A steel travel-stop bracket is fixed to the outside of a tray's 3 mm inner wall, near the corner. When the machine reaches the end of its rocking, the bracket is pushed up with 526 N at 18.7 mm from the wall's face. That would bend the sheet, so it needs backing inside the tray.

Positions are from the bracket's centreline and the pivot axis's height. The tray's end wall is 22 mm to one side. Its floor fold and corner relief come up to z = −22.7, and the walls end at z = 19. An M6 screw passes at z = −8. A 6 mm dowel, 14 mm long, sits at z = 8 and keeps the bracket from turning; it must be held firmly here. The screw is 25 mm long and also passes 7.8 mm of bracket and wall and a 7 mm lock nut. The tray is aluminium. 80 a year.

The push makes 526 × 18.7 = 9.8 N m. The inner wall would take that across its 3 mm thickness, but the end wall lies in the plane of the moment and is stiff there. So the backing is a block in the corner that joins both.

It is 35 by 35 by 9 mm, sawn from 6061-T6 flat bar and welded in. It butts against the end wall and reaches 13 mm past the bracket's centreline. From z = −19 to 16 it clears the fold below and the wall's edge above.

At 9 mm thick the screw still fills its lock nut: 7.8 + 9 + 7 = 23.8 of 25 mm. Its hole is 6.6 mm. The dowel's is reamed to 5.97 mm, so it presses in and stays when the bracket comes off. Both holes are made in one jig, which keeps their distance true to the bracket.

CAD program (FreeCAD, mm):

```python
"""Stop block. Welded into the tray's corner; x = 0 is the middle of the stop."""

import FreeCAD as App
import Part
from FreeCAD import Vector

SHEET = 3.04
CLEAR = {3: 3.4, 5: 5.5, 6: 6.6, 8: 8.5}
TRAY_X = 165.1
STOP_X = 140
STOP_SCREW_Z = -8
DOWEL_D = 6
DOWEL_Z = 8
STOP_BLOCK, STOP_BLOCK_Z = (35, 9, 35), -19  # leads the stop's moment into the tray's end wall
STOP_BLOCK_END, DOWEL_REAM = TRAY_X - SHEET - STOP_X, DOWEL_D - 0.03

block = Part.makeBox(*STOP_BLOCK, Vector(STOP_BLOCK_END - STOP_BLOCK[0], -STOP_BLOCK[1] / 2, STOP_BLOCK_Z))
for diameter, z in ((CLEAR[6], STOP_SCREW_Z), (DOWEL_REAM, DOWEL_Z)):
    hole = Part.makeCylinder(diameter / 2, 2 * STOP_BLOCK[1], Vector(0, -STOP_BLOCK[1], z), Vector(0, 1, 0))
    block = block.cut(hole)

result = block
Part.show(result)
```
